This is the upright body of a café coffee grinder, 10,000 a year, standing 18 to 342 mm above the bench on a footprint of at most 200 × 200; a grinding unit with a 10.4 kg, 124 mm motor hangs from four M5 screws in its top at x and y ±69 from the centreline, and four more below hold base and feet. With z from the bench, the front takes M3 screws at x ±41.5, z 144 and x ±47.4, z 274.5 and 286.5; M4 at x 0, z 65.5 and 164.3; an encoder with a 5 mm long bush at x −37, z 204; a 42 × 26 trigger unit at z 144; and a 38 mm spout, falling at 50 degrees through z 241, whose 64 × 63 flange enters at z 273. The rear takes a 22 × 30 switch for 2 mm panels at x 42, z 90, flatted fuse and cord fittings (12.3 and 15.9) at x −44, z 90 and 45, and lets out warm air despite spills.

Sixteen screws go into this body, so I want threads without inserts. An extrusion in aluminium 6063-T6 gives them: the section is 180 mm square with 3 mm walls, a front thickened to 6 mm, and a port in each corner tapped M5, 14 mm deep, at both ends. Six millimetres is two diameters of thread for M3 and one and a half for M4. Each port is slit open by 2 mm, so the extrusion die needs no separate core for it.

The blank is sawn, milled front and rear, tapped, and powder coated with every thread plugged. The M4 screw at z 65.5 earths the shell from inside, so a 12 mm spot round its hole is masked there too and stays bare metal. The encoder's 5 mm bush would not come through a 6 mm wall, so a 16 mm recess, 3.5 deep, leaves 2.5. The switch's recess likewise leaves a 2 mm panel. One opening, 68 wide with a 39 mm rounded notch below, passes both flange and spout.

Warm air leaves through 15 slots in the rear. Two inner ribs, 50 apart, stand just outside the 44 mm slots and lead drips straight down.

The part in FreeCAD (millimetres):

```python
"""Shell. Heights are taken from the bench."""

import FreeCAD as App
import Part
from FreeCAD import Vector
from math import sqrt

WIDTH, CORNER, WALL = 180, 32, 3  # square section
FRONT_WALL, FRONT_FLAT = 6, 104  # thickened to take threads
SHELL_Z, SHELL_H = 18, 324
SHELL_TOP, FRONT = SHELL_Z + SHELL_H, -WIDTH / 2
PORT, PORT_D, PORT_THREAD = 69, 10, 14  # four M5 screw ports
WINDOW_W, WINDOW_Z, WINDOW_R = 68, (240, 316), 6  # behind the bezel
TRIGGER_WINDOW = (46, 30)  # behind the back plate
VENT_L, VENT_W, VENT_ZS = 44, 5, range(150, 291, 10)  # rear wall
GUTTER_X = 25
GUTTER = (2.5, 6)
ROCKER_AT, ROCKER_CUT, ROCKER_RECESS, ROCKER_PANEL = (42, 90), (22.2, 30.2), (27, 35), 2  # for a 22 x 30 snap-in switch
ROCKER_RELIEFS = [(ROCKER_AT[0] + x * (ROCKER_CUT[0] / 2 - 0.5), ROCKER_AT[1] + z * (ROCKER_CUT[1] / 2 - 0.5)) for x in (-1, 1) for z in (-1, 1)]
FUSE_AT, FUSE_HOLE, CORD_AT, CORD_HOLE = (-44, 90), (12.3, 11.3), (-44, 45), (15.9, 14)  # double-D holes: diameter and flats
BADGE_Z = 65.5
SPOUT_D = 38
NOTCH_W, NOTCH_Z = SPOUT_D + 1, 230  # in the shell, behind the spout
BEZEL_Z = 294.5
BEZEL_SCREW_Y = -14
MOUNT_X = 62.4
MOUNT_SCREWS = [(15, -6), (15, 6)]
KNOB_AT = (-37, 204)
ENCODER_HOLE = 7.2
ENCODER_RECESS = (16, 3.5)
TRIGGER_Z = 144
PLATE_SCREW_X = 41.5
BRIDGE_Z = 156
BRIDGE_SCREW_Z = 8.3
SHELL_EARTH_AT = (0, BADGE_Z)  # tapped through behind the badge


def front(x, z):
    """The place whose Z points out of the shell's front."""
    return App.Placement(Vector(x, FRONT, z), App.Rotation(Vector(1, 0, 0), 90))


def rear(x, z):
    """The place whose Z points into the shell from its rear."""
    return App.Placement(Vector(x, -FRONT, z), App.Rotation(Vector(1, 0, 0), 90))


def rounded(place, size, radius, depth):
    """A block with rounded corners."""
    w, h = size
    block = Part.makeBox(w, h, abs(depth), Vector(-w / 2, -h / 2, min(depth, 0)))
    corners = [e for e in block.Edges if abs(e.tangentAt(e.FirstParameter).z) > 0.9]
    block = block.makeFillet(radius, corners)
    block.Placement = place
    return block


def drilled(place, d, depth):
    """A cylinder, for a round hole."""
    cylinder = Part.makeCylinder(d / 2, abs(depth), Vector(0, 0, min(depth, 0)))
    cylinder.Placement = place
    return cylinder


def arched(place, width, straight, length, depth):
    """A block with straight sides along the place's Y and an arc at each end."""
    x, y = width / 2, straight / 2
    a, b, c, d = Vector(x, -y, 0), Vector(x, y, 0), Vector(-x, y, 0), Vector(-x, -y, 0)
    outline = Part.Wire([
        Part.LineSegment(a, b).toShape(),
        Part.Arc(b, Vector(0, length / 2, 0), c).toShape(),
        Part.LineSegment(c, d).toShape(),
        Part.Arc(d, Vector(0, -length / 2, 0), a).toShape(),
    ])
    block = Part.Face(outline).extrude(Vector(0, 0, depth))
    block.Placement = place
    return block


def double_d(place, d, flats):
    return arched(place, flats, sqrt(d**2 - flats**2), d, WALL)


MOUNT_HOLES = [(side * (MOUNT_X - x), BEZEL_Z + BEZEL_SCREW_Y + y) for side in (-1, 1) for x, y in MOUNT_SCREWS]
FRONT_TAPS = {3: [(x, TRIGGER_Z) for x in (-PLATE_SCREW_X, PLATE_SCREW_X)] + MOUNT_HOLES, 4: [(0, BRIDGE_Z + BRIDGE_SCREW_Z), SHELL_EARTH_AT]}

# square tube
bottom = App.Placement(Vector(0, 0, SHELL_Z), App.Rotation())
inside = rounded(bottom, (WIDTH - 2 * WALL, WIDTH - 2 * WALL), CORNER - WALL, SHELL_H)
shell = rounded(bottom, (WIDTH, WIDTH), CORNER, SHELL_H).cut(inside)

# thickened front
step = FRONT_WALL - WALL
thickening = Part.Face(Part.makePolygon([
    Vector(-FRONT_FLAT / 2 - step, FRONT + WALL, SHELL_Z),
    Vector(FRONT_FLAT / 2 + step, FRONT + WALL, SHELL_Z),
    Vector(FRONT_FLAT / 2, FRONT + FRONT_WALL, SHELL_Z),
    Vector(-FRONT_FLAT / 2, FRONT + FRONT_WALL, SHELL_Z),
    Vector(-FRONT_FLAT / 2 - step, FRONT + WALL, SHELL_Z),
])).extrude(Vector(0, 0, SHELL_H))

# screw ports, each on a rib and slit toward the middle
port_r = PORT * sqrt(2)
port = Part.makeCylinder(PORT_D / 2, SHELL_H, Vector(-port_r, 0, SHELL_Z))
port = port.fuse(Part.makeBox(15, 4, SHELL_H, Vector(-port_r - 15, -2, SHELL_Z)))
port = port.cut(Part.makeCylinder(4.2 / 2, SHELL_H, Vector(-port_r, 0, SHELL_Z)))
port = port.cut(Part.makeBox(PORT_D, 2, SHELL_H, Vector(-port_r, -1, SHELL_Z)))
for z in (SHELL_Z, SHELL_TOP - PORT_THREAD):
    port = port.cut(Part.makeCylinder(5 / 2, PORT_THREAD, Vector(-port_r, 0, z)))
port = port.removeSplitter()
ports = [port.rotated(Vector(0, 0, 0), Vector(0, 0, 1), angle) for angle in (45, 135, 225, 315)]

# gutters inside the rear wall
gutter_y = -FRONT - WALL - GUTTER[1]
gutters = [
    Part.makeBox(GUTTER[0], GUTTER[1], SHELL_H, Vector(x - GUTTER[0] / 2, gutter_y, SHELL_Z))
    for x in (-GUTTER_X, GUTTER_X)
]
shell = shell.multiFuse([thickening, *ports, *gutters]).removeSplitter()

# front openings
notch_straight = 2 * (WINDOW_Z[0] - NOTCH_Z)
openings = [
    rounded(front(0, sum(WINDOW_Z) / 2), (WINDOW_W, WINDOW_Z[1] - WINDOW_Z[0]), WINDOW_R, -FRONT_WALL),
    arched(front(0, WINDOW_Z[0]), NOTCH_W, notch_straight, notch_straight + NOTCH_W, -FRONT_WALL),
    rounded(front(0, TRIGGER_Z), TRIGGER_WINDOW, WINDOW_R, -FRONT_WALL),
]
for d, places in [*FRONT_TAPS.items(), (ENCODER_HOLE, [KNOB_AT])]:
    openings += [drilled(front(x, z), d, -FRONT_WALL) for x, z in places]
openings.append(drilled(front(*KNOB_AT), ENCODER_RECESS[0], -ENCODER_RECESS[1]))

# rear openings
level = App.Placement(Vector(0, 0, 0), App.Rotation(Vector(0, 0, 1), 90))
openings += [arched(rear(0, z) * level, VENT_W, VENT_L - VENT_W, VENT_L, WALL) for z in VENT_ZS]
openings.append(rounded(rear(*ROCKER_AT), ROCKER_CUT, 2, WALL))
openings += [drilled(rear(x, z), 2.5, WALL) for x, z in ROCKER_RELIEFS]
openings += [
    double_d(rear(*FUSE_AT), *FUSE_HOLE),
    double_d(rear(*CORD_AT), *CORD_HOLE),
    rounded(rear(*ROCKER_AT), ROCKER_RECESS, 3, WALL - ROCKER_PANEL),
]
for opening in openings:
    shell = shell.cut(opening)

result = shell.removeSplitter()
Part.show(result)
```
